- Covers the outer end of a crawler's drive hub and passes the shaft nut's clamping force to it.
- Datum: the hub's flat end face; outward is positive.
- Hub: a boss of 54 mm in diameter reaches back 26 mm from that face to a flange of 138, which the cap must not touch. Its bore, splined 26 × 32, is open at that face.
- Shaft: its splines end 1 mm inside that face, and an M20 × 1.5 thread runs out to 20. The nut is 30 across flats and 10 high, and needs its full thread.
- The belt's inner face runs at a radius of 95.
- The hub turns in sludge with rags and grit, at up to 107 rpm.
- 40 a year.

The nut must clamp the hub and nothing else. So the cap has a recess of 54.2 mm, 25 deep, that drops over the boss and bottoms on its end face. Its rim stops 1 mm short of the flange, and the whole clamping force goes into the boss.

Above the recess stands a floor of 8 mm with a 21 mm hole. It bridges from the nut's ring to the boss's wider end, and leaves 12 mm of shaft for the 10 mm nut.

Outside, a plain rim of 110 × 9 mm runs into a cone that ends in a flat of 64 mm round the nut. The cone gives rags no step to catch on, though the nut still stands proud. The rim stays 40 mm inside the belt. All of it is round, so it is turned from 304 in two set-ups.

The part in OpenSCAD (millimetres):

```openscad
// Hub cap. z = 0 is its inner rim, 25 behind the hub's end face; z points outward.

$fn = 180;

HUB_S = 121;
HUB_L = 74;
HUB_BOSS_D = 54;
CAP_S = 170;
CAP_L = 33;
CAP_D = 110;
CAP_RIM = 9;
CAP_TIP_D = 64;
CLEAR_20 = 21;

recess = HUB_BOSS_D / 2 + 0.1;
deep = HUB_S + HUB_L - CAP_S;
hole = CLEAR_20 / 2;

module cap() {
    rotate_extrude()
        polygon([
            [recess + 1, 0],
            [CAP_D / 2, 0],
            [CAP_D / 2, CAP_RIM],
            [CAP_TIP_D / 2, CAP_L],
            [hole, CAP_L],
            [hole, deep],
            [recess, deep],
            [recess, 1]
        ]);
}

cap();
```
